This part joins a crank to a rocker so that a toy dog's forelegs swing as the crank turns at about 5 rpm; 200,000 a year. Both pins are acetal, 4.6 mm across and 32.05 mm apart. At the crank, the part has 2.7 mm between the crank's face and a washer head 6.6 mm wide; at the rocker, an arm lies level with that head on the same side. The rocker's own 3 mm shaft crosses the part's plane and comes within 5.7 mm, centre to line, of the line between the pins. When a child blocks the legs near the end of the stroke, the part sees up to 28 N, in push or pull.

Push is the harder case, because a thin strut bends sideways. I make the link a flat plate, 5 mm wide and 2.2 mm thick. With a modulus of 1,000 MPa for moist nylon it buckles at π² × 1,000 × 4.4/32² = 42 N, above the 28 N asked. At 1.8 mm thick that would drop to 23 N and fail. The 2.7 mm gap still leaves 0.5 mm of play.

Nylon is tough and runs well on acetal pins. As a flat plate the link is about the simplest moulding there is.

The eyes are 7.6 mm across with 4.8 mm bores, which gives 0.2 mm of running play. Their walls are 1.4 mm, so 28 N over 2 × 1.4 × 2.2 mm² is 4.5 MPa. The bar's edge passes the rocker's shaft with about 1.7 mm to spare. Rounded corners of 2 mm lead from the bar into the eyes.

CAD program (build123d, mm):

```python
"""Link."""

import math
from build123d import *

BOSS, TUBE = 4.6, 7.2  # diameter of both pins; the eyes are 0.4 wider than TUBE
RUN = 0.2
SHOULDER = (19.5, 37)  # x, z of the forelegs' axis
MODULE = 0.5
SPREAD = 0.05
WORM_TEETH = 40
WORM_PITCH_D = 5
CRANK = (-(WORM_PITCH_D + MODULE * WORM_TEETH) / 2 - 2 * SPREAD, 42.5)  # x, z of the worm wheel, whose straight teeth need more room
SWING, ROCKER_R = 100, 9  # the forelegs' travel
LINK_Y, LINK_T, LINK_W = -14.7, 2.2, 5
SPAN = math.dist(CRANK, SHOULDER)
LINK_L = math.sqrt(SPAN**2 - (ROCKER_R * math.cos(math.radians(SWING / 2))) ** 2)

with BuildPart() as link:
    with BuildSketch(Plane.XY.offset(LINK_Y)):
        with Locations((LINK_L / 2, 0)):
            Rectangle(LINK_L, LINK_W)
        with Locations((0, 0), (LINK_L, 0)):
            Circle(TUBE / 2 + 0.2)
        fillet([v for v in vertices() if abs(v.Y) > 1], 2)
        with Locations((0, 0), (LINK_L, 0)):
            Circle((BOSS + RUN) / 2, mode=Mode.SUBTRACT)
    extrude(amount=-LINK_T)

result = link.part
```
